Eight metal tubes, each 20 mm in diameter, hang evenly spaced with their axes on a circle of radius 53 mm. The piece wanted here hangs at the centre of that circle, swings about 10 mm in any direction and knocks a clear note out of whichever tube it meets, without slipping out between them. Its own middle is the datum, and it hangs 158 mm below its pivot. It rides on a 1.2 mm cord along its axis, resting on a 4 mm knot. Two thin tubes, 6 mm in outside diameter, are glued in on the same axis: one rises from the upper face to guide the cord, and the other hangs from the lower face and hides the knot. Someone may pull down on the piece with 20 N. It works outdoors, must not exceed 50 g so that a breeze can move it, and is needed 20,000 times a year.

A disc 65 mm across leaves 10.5 mm to each tube, a swing of 3.8°. The gaps between tubes are 20.6 mm, so it cannot get through while the guiding tube keeps it square to the cord.

Acacia is hard enough to sound the tubes and light enough: 19 mm thick, the disc weighs about 43 g. It is routed from planed board and varnished. The rim is an arc of 12 mm radius, so the disc still meets the tube on a smooth curve when tilted by its swing.

Each face has a central socket 6.2 mm wide and 7 mm deep, which gives the 6 mm tubes 0.1 mm a side for glue. The sockets are masked from varnish so that the glue meets bare wood.

Between them stays a 5 mm web with a 2 mm hole: the cord passes and the knot does not. A 20 N pull presses the knot on the web with about 2 MPa, and the knot sits inside the lower tube, out of sight.

CAD program (OpenSCAD, mm):

```openscad
// Striker.

$fn = 96;

WOOD_T = 19;
RIM_R = 12;
CORD_HOLE_D = 2;
STRIKER_D = 65;
// one in each face, left bare, with room for glue
SOCKET_D = 6.2;
SOCKET_DEPTH = 7;

eps = 0.01;

// A disc about its middle plane, with a bulging rim.
module wooden_disc(diameter) {
    rim_angle = asin(WOOD_T / 2 / RIM_R);
    steps = 32;
    rim = [
        for (i = [0 : steps])
            let (a = rim_angle * (2 * i / steps - 1))
            [diameter / 2 - RIM_R + RIM_R * cos(a), RIM_R * sin(a)]
    ];
    rotate_extrude()
        polygon(concat([[0, -WOOD_T / 2]], rim, [[0, WOOD_T / 2]]));
}

module striker() {
    difference() {
        wooden_disc(STRIKER_D);
        cylinder(d = CORD_HOLE_D, h = WOOD_T + 2 * eps, center = true);
        for (side = [0, 1])
            mirror([0, 0, side])
                translate([0, 0, WOOD_T / 2 - SOCKET_DEPTH])
                    cylinder(d = SOCKET_D, h = SOCKET_DEPTH + eps);
    }
}

striker();
```
